Water dripping on a home battery must not enter through the 0.5 mm seam across its top, where the fixed roof meets a front cover that slides off forward, so a strip of soft sponge has to be held up against that seam from below. The strip is 16 mm wide, centred 4 mm ahead of the roof's front edge, must be squeezed to 6.8 mm under the roof's lower face, and pushes back with about 15 kPa. Below the same face, upright rails at both sides begin at 13 mm; pocket walls stand 16 mm behind the roof's edge, the cabinet is 546 mm wide inside, the cover must pass freely above and in front, and 2,000 pieces are needed a year.

The strip needs a shelf that hangs from the roof and reaches forward under the cover, because the cover itself comes off. A single angle does this: its upright leg is welded to the roof, and its shelf lies 6.8 mm below it.

The load is small. The sponge presses with 0.015 x 16 x 540 = 130 N, 11 mm from the upright leg. That is 1.4 N·m on 540 x 1.52²/6 = 208 mm³, or 7 MPa, so 1.52 mm DC01 is ample.

The shelf reaches 14 mm ahead of the seam. In front of the 2 mm bend radius it has 19 mm of flat, which seats the 16 mm strip with a little to spare on both sides. The length of 540 mm leaves 3 mm at each end.

It is laser-cut and folded once. The upright leg is only 8.3 mm high, so the fold needs a narrow die of 10 mm.

The part in OpenSCAD (millimetres):

```openscad
// Seal ledge. Angle under the roof's front edge; it holds the seal beneath the seam.
// x counts from the middle of the cabinet's depth, and the front faces -x; the roof's front edge is at x = -106.
// z counts from the floor; the roof's lower face is at CEILING_Z.

$fn = 96;

THIN = 1.52;
WALL = 1.9;
BEND = 2;
BODY_H = 850;
CASTER_H = 75;
TOP_Z = CASTER_H + BODY_H;
CEILING_Z = TOP_Z - WALL;
LEDGE_X = [-120, -99];
LEDGE_Z = CEILING_Z - 6.8;
LEDGE_L = 540;

lip = LEDGE_X[0];
web = LEDGE_X[1];

function arc(centre, r, from, to, steps = $fn / 4) =
    [for (i = [0:steps])
        let (a = from + (to - from) * i / steps)
        centre + r * [cos(a), sin(a)]];

// Section of bent sheet: one face follows the path, and the metal lies to its left.
module folded(start, corner, end, t, radius) {
    centre = corner + [-radius, radius];
    polygon(concat(
        [start],
        arc(centre, radius, 0, -90),
        [end, end - [0, t]],
        arc(centre, radius + t, -90, 0),
        [start + [t, 0]]
    ));
}

rotate([90, 0, 0])
    linear_extrude(LEDGE_L, center = true)
        folded([web, CEILING_Z], [web, LEDGE_Z], [lip, LEDGE_Z], THIN, BEND);
```
